Background: a plastic bumper band on a slow indoor robot slides back 5 mm when it touches something. Two pins guide it and work the switches. The robot is made 2,000 times a year, so 4,000 pins.

Distances count backward from the face of the band's boss.
- The ABS boss has a seat 4.9 mm across and 9 mm deep; the pin must stay in it for good.
- A 3 mm steel tab lies from 21.5 to 24.5 mm, with a 6.3 mm hole in which the pin slides.
- A coil spring of 6.8 mm bore sits between boss and tab and pushes the band forward with 2.5 N, or 4.2 N at full stroke. The pin must stop the band there, and come free again for service.
- A switch lever waits at 34.5 mm; a 5 mm foam dot goes between it and the pin.
- The band weighs under 50 g. Floors are mopped.

The pin is turned from 6 mm bright bar in 303 stainless, which cuts freely and does not rust on mopped floors. The bar's own surface is the sliding surface, with 0.3 mm of play in the 6.3 mm hole and 0.8 in the spring's bore.

A knurled spigot, 5.2 mm over its crests and 8 mm long, presses into the 4.9 mm seat. Its shoulder stops on the boss, so the pin's length counts from there. The crests bite 0.15 mm into the ABS on each side, and still 0.125 mm in a moulded seat that comes out 0.05 mm wide. A knurl of 4.95 mm would bite only 0.025 mm, and such a seat would leave it no grip, so the pin could work loose.

A groove just behind the tab, 0.8 mm wide and 5 mm across at its floor, takes an E-clip. The clip holds the band against 2.5 N of spring and comes off sideways for service.

The pin ends at 29.5 mm: the lever's 34.5 less the 5 mm foam dot. That leaves 3.8 mm of full diameter behind the groove to back up the clip.

The part in FreeCAD (millimetres):

```python
"""Bumper pin."""

import FreeCAD as App
import Part
from FreeCAD import Vector

SHEET = 3  # thickness of the steel tab
PIN_D = 6
PIN_SEAT = 4.9
PIN_BOSS = -148.5
PIN_TAB = -127
PIN_END = -119


def turned(profile):
    """A body of revolution about z from (diameter, z) points."""
    points = [Vector(d / 2, 0, z) for d, z in profile]
    face = Part.Face(Part.makePolygon(points + points[:1]))
    return face.revolve(Vector(0, 0, 0), Vector(0, 0, 1), 360)


PIN_L, PIN_SPIGOT, PIN_NECK, PIN_GROOVE = PIN_END - PIN_BOSS, 8, 5, PIN_TAB + SHEET - PIN_BOSS
PIN_KNURL = PIN_SEAT + 0.3  # over the crests, which bite into the moulded seat

d, neck = PIN_D, PIN_NECK  # the spigot is knurled; groove for DIN 6799

result = turned([(0, -PIN_SPIGOT), (PIN_KNURL - 0.8, -PIN_SPIGOT), (PIN_KNURL, 0.6 - PIN_SPIGOT), (PIN_KNURL, 0), (d, 0), (d, PIN_GROOVE - 0.1), (neck, PIN_GROOVE - 0.1), (neck, PIN_GROOVE + 0.7),
                 (d, PIN_GROOVE + 0.7), (d, PIN_L - 0.5), (d - 1, PIN_L), (0, PIN_L)])
Part.show(result)
```
